Shaft of a permanent magnet servo motor, 4,050 rpm, 6,000 a year. Places in mm from its gearbox end.

- Pinion, pressed into this end: shank 26 long, with a ground land of 9.02 over the first 6.5 and a hardened 8 mm knurl over the last 9. Its teeth take 665 N, 5.5 in front of the end, and 4.2 N m at the peak.
- Oil seal for a 15 shaft at 0.5 to 5.5.
- Bearing, bore 15, at 7 to 16, put on from this end, with a circlip DIN 471 15 x 1 before it.
- Three magnet rings, bore 20, together 90 long, from 28.5, glued on from the rear with 0.1 of glue all round. They need steel inside them as a flux path and don't grow when warm.
- Bearing, bore 10, 8 wide, from 136.5; then a 6.5 spacer and a 16 mm resolver rotor, clamped by an M4 screw.
- Stator bore 26.4. Up to 130 C.

The knurl cuts its own seat and stretches the steel round it, so I use 42CrMo4 bar that comes quenched and tempered. Shaft and magnet core are turned as one piece, which gives the flux its steel without another joint.

The knurl grips at 17 to 26 mm, where the shaft is 19 mm thick and the wall 5.5. Under the front bearing the bore is opened to 8.8, so the press doesn't swell that seat. The seal's track is hardened, ground and 0.1 mm under the bearing's size, and the bearing slides over it untouched. At the circlip's groove the tooth force bends a 14.3 mm tube with a 9 mm bore: 665 x 12.5 / 242 = 34 MPa.

The magnet seat is 19.8 mm, which leaves room for the glue, and a 23 mm collar stops the first ring. The rear journal is 30 mm long under 30.5 mm of parts, so the end screw clamps them and not the shaft.

The part in OpenSCAD (millimetres):

```openscad
// Rotor shaft.

$fn = 96;

LEAD_IN = 0.5;
BEARING_FIT = 0.01;
TRACK = 0.1;      // a seal's track (h11) is this much thinner than the seat beside it, so that the bearing passes without touching
TAP_DRILL = 3.3;      // M4
HELICAL_Y = 83.5;
PINION_FACE = 11;
// the pinion's shank: a ground land centres it in front of the rotor's bearing
SHANK_D = 9;
SHANK_LAND = 6.5;
SHANK_LENGTH = 26;
// and a hardened straight knurl drives it behind that bearing
KNURL_D = 8;
KNURL_LENGTH = 9;
FRAME_Y = 106;
FRAME_LENGTH = 125;
REAR_Y = FRAME_Y + FRAME_LENGTH;
STACK_Y = 123;
SHEET = 0.5;
SHEETS = 180;
STACK = SHEET * SHEETS;
CORE_D = 20;
BOND_LINE = 0.1;      // under the magnet rings, which don't grow with the warm shaft
ROTOR_Y = HELICAL_Y + PINION_FACE;
ROTOR_END = 261;
MOTOR_SEAL = [15, 25, 5];
FRONT_BEARING = [15, 32, 9];
FRONT_BEARING_Y = 101.5;
ROTOR_CLIP = [14.3, 1, 1.1];
REAR_BEARING = [10, 26, 8];

eps = 0.01;


// A blind tapped hole from z = 0 down: the thread, the tap drill and its point.
module tapped(size, drill, thread, drilled) {
    r = size / 2;
    core = drill / 2;
    rotate_extrude()
        polygon([[0, eps], [r, eps], [r, -thread], [core, -thread], [core, -drilled], [0, -drilled - core * tan(20)]]);
}

// A blind reamed hole from z = 0 down, with its lead-in and the drill's run-out.
module reamed(size, depth) {
    r = size / 2;
    core = r - 0.1;
    rotate_extrude()
        polygon([[0, eps], [r + 0.3, eps], [r + 0.3, 0], [r, -0.3], [r, -depth], [core, -depth],
                 [core, -depth - 0.6], [0, -depth - 0.6 - core * tan(20)]]);
}

// z = 0 at the pinion's end
module rotor_shaft_profile() {
    track = (MOTOR_SEAL[0] - TRACK) / 2;
    front = (FRONT_BEARING[0] + BEARING_FIT) / 2;
    rear = (REAR_BEARING[0] + BEARING_FIT) / 2;
    core = CORE_D / 2;
    // The circlip lies on the bearing's face, and beyond it on the flank that takes its load.
    low = FRONT_BEARING_Y - ROTOR_Y - ROTOR_CLIP[1];
    high = low + ROTOR_CLIP[2];
    shoulder = FRONT_BEARING_Y + FRONT_BEARING[2] - ROTOR_Y;
    seat = core - BOND_LINE;
    stack = STACK_Y - ROTOR_Y;
    bearing = REAR_Y - ROTOR_Y;
    end = ROTOR_END - ROTOR_Y;
    polygon([
        [0, 0], [track - 0.5, 0], [track, 1], [track, low], [ROTOR_CLIP[0] / 2, low], [ROTOR_CLIP[0] / 2, high], [front, high],
        [front, shoulder - 1.5], [front - 0.3, shoulder - 1.5], [front - 0.3, shoulder], [core - 0.5, shoulder],
        [core - 0.5, stack - 3], [core + 1.5, stack - 3], [core + 1.5, stack], [seat, stack],
        [seat, stack + STACK + 0.5], [seat - LEAD_IN, stack + STACK + 1], [7, stack + STACK + 1], [7, bearing],
        [rear - 0.3, bearing], [rear - 0.3, bearing + 1.5], [rear, bearing + 1.5], [rear, end - LEAD_IN],
        [rear - LEAD_IN, end], [0, end]
    ]);
}

// The seat of the pinion's land, and the free length under the bearing, which the press then doesn't swell
module rotor_mouth_profile() {
    r = SHANK_D / 2;
    free = r - 0.1;
    depth = SHANK_LENGTH - KNURL_LENGTH - 1;
    polygon([[0, -eps], [r + 0.3, -eps], [r + 0.3, 0], [r, 0.3], [r, SHANK_LAND + 1], [free, SHANK_LAND + 1],
             [free, depth], [0, depth + free * tan(20)]]);
}

module rotor_shaft() {
    difference() {
        rotate_extrude() rotor_shaft_profile();
        rotate([180, 0, 0]) reamed(KNURL_D, SHANK_LENGTH + 1);
        rotate_extrude() rotor_mouth_profile();
        translate([0, 0, ROTOR_END - ROTOR_Y]) tapped(4, TAP_DRILL, 10, 12);
    }
}

rotor_shaft();
```
